The cabinet under a vacuum oven has a floor of thin sheet, and the customer lifts a pump in over it from the rear. A stiffener is wanted across the floor between the two rear feet.

- It lies between two lengthwise channels that stand 760 mm apart, and is lowered in after them.
- Its middle is 110 mm from the cabinet's rear edge, in line with the feet.
- Room front to back: from 25 mm, where the rear lip ends, to 241 mm, where an oil tray begins.
- Its top must not stand above the cabinet's rim, 37.8 mm over the floor, or the pump would catch on it.
- The pump weighs 30 kg and may be set down anywhere on it.
- Make 150 a year, for indoor use with occasional oil drips.

A channel with its legs on the floor stiffens the sheet and gives the pump a flat place to rest. It is cut and folded from 1.21 mm steel DC01, welded to the floor and powder coated with the cabinet.

The height of 37.8 mm uses all the room up to the rim, since depth adds the most stiffness. The back is 110 mm wide. With the pump set down in the middle, the channel alone would see 294 N x 759 mm / 4 = 56 N·m. On about 970 mm³ that makes 57 MPa, and the floor welded to its legs lowers it further.

It is 759 mm long, so it drops between the lengthwise channels with 0.5 mm at each end and needs no fitting. There are no holes, as nothing is fixed to it.

CAD program (FreeCAD, mm):

```python
"""Cross channel, centred on the z axis with its length along y. The top of its back is on z = 0, and its legs reach down to the floor."""

import FreeCAD as App
import Part
from FreeCAD import Vector

GA18 = 1.21
SEAM = 0.5

BASE_Z = 30
POST_Z0 = 69
FOOT_X = 405
BASE_CHANNEL_W, BASE_CHANNEL_H = 50, POST_Z0 - BASE_Z - GA18  # the lengthwise channels, level with the cabinet's rim; this one is as high
CROSS_CHANNEL_W = 110


def rounded_block(width, length, bottom, top, radius):
    """A block centred on the z axis, its two long upper edges rounded."""
    block = Part.makeBox(width, length, top - bottom, Vector(-width / 2, -length / 2, bottom))
    edges = [e for e in block.Edges
             if abs(e.CenterOfMass.z - top) < 0.01 and abs(e.CenterOfMass.y) < 0.01]
    return block.makeFillet(radius, edges)


w = CROSS_CHANNEL_W
length = 2 * FOOT_X - BASE_CHANNEL_W - 2 * SEAM
depth = BASE_CHANNEL_H
t = GA18

outside = rounded_block(w, length, -depth, 0, 2 * t)
inside = rounded_block(w - 2 * t, length, -depth, -t, t)

result = outside.cut(inside)
Part.show(result)
```
